- Seals a glass door against the opening of an incubator chamber, and covers the opening's sheet edge.
- Datum: centre of the opening, z outward from the panel's front face.
- Opening: 490 x 612, corners R50, through 2.7 mm of sheet. Behind it a strip 20 mm wide is free all round, but at the sides it is only 3.3 mm deep.
- Latched, the flat glass lies at z 6. Its frame starts outside 508 x 632, with its back at z 4.5.
- The glass may stand up to 0.5 mm out of true, and a light quarter-turn latch must close it.
- Shelves 470 wide pass through.
- 37 °C, humid, up to 200 Pa inside; wiped with 70% ethanol; pulled off by hand for cleaning.
- 3,000 a year.

A solid bead squeezed over 2.1 m of edge would need far more force than a light latch gives. So a thin lip does the sealing, and it bends instead of compressing.

Measured level, the lip is 1.8 mm thick at its root and about 0.5 mm at its tip. It reaches z 9 when free, so the glass at z 6 folds it by 3 mm, six times the expected error. It leans inward. Chamber pressure gets beneath it and presses it on to the glass. Its root lies 2 mm inside the frame.

The groove has to grip the rim. If it were 2.7 mm wide, just like the sheet, nothing would press on the sheet and chamber air could creep round its edge. So it is 2.2 mm wide, and the sheet spreads it by 0.5 mm. A 2 mm flange covers the front, and a 4 mm hook behind holds on but still pulls free. The wall in the opening is 2.5 mm, which leaves 485 mm for the shelves.

Silicone stands the warmth and the ethanol. Moulding it in one ring leaves no joints to leak.

The part in OpenSCAD (millimetres):

```openscad
// Inner gasket. Grips the rim of the opening; its feather lip leans inward and folds against the glass.

$fn = 192;

SHEET = 1.2;
FRONT_WALL = 1.5;
PANEL = SHEET + FRONT_WALL;
GROOVE = PANEL - 0.5; // narrower than the sheet, so that it grips
MOUTH_W = 490;
MOUTH_H = 612;
MOUTH_R = 50;
PANE_Y = -6;
LIP_FOLD = 3;
eps = 0.01;

// The mouth's outline grown by grow at z0, leaning inward by draft degrees;
// over lengthens it at both ends along the same slope.
module slab(grow, z0, z1, draft = 0, over = 0) {
    radius = MOUTH_R + grow;
    hull()
        for (x = [-1, 1], y = [-1, 1])
            translate([x * (MOUTH_W / 2 - MOUTH_R), y * (MOUTH_H / 2 - MOUTH_R), z0 - over])
                cylinder(
                    h = z1 - z0 + 2 * over,
                    r1 = radius + over * tan(draft),
                    r2 = radius - (z1 - z0 + over) * tan(draft)
                );
}

module ring(inner, outer, z0, z1, leans = [0, 0]) {
    difference() {
        slab(outer, z0, z1, leans[1]);
        slab(inner, z0, z1, leans[0], eps);
    }
}

union() {
    ring(-2.5, 11, 0, 2);
    ring(-2.5, 0, -GROOVE - eps, eps); // runs into the flanges on both sides
    ring(-2.5, 4, -GROOVE - 2, -GROOVE);
    ring(5.2, 7, 2, LIP_FOLD - PANE_Y, [33, 40]);
}
```
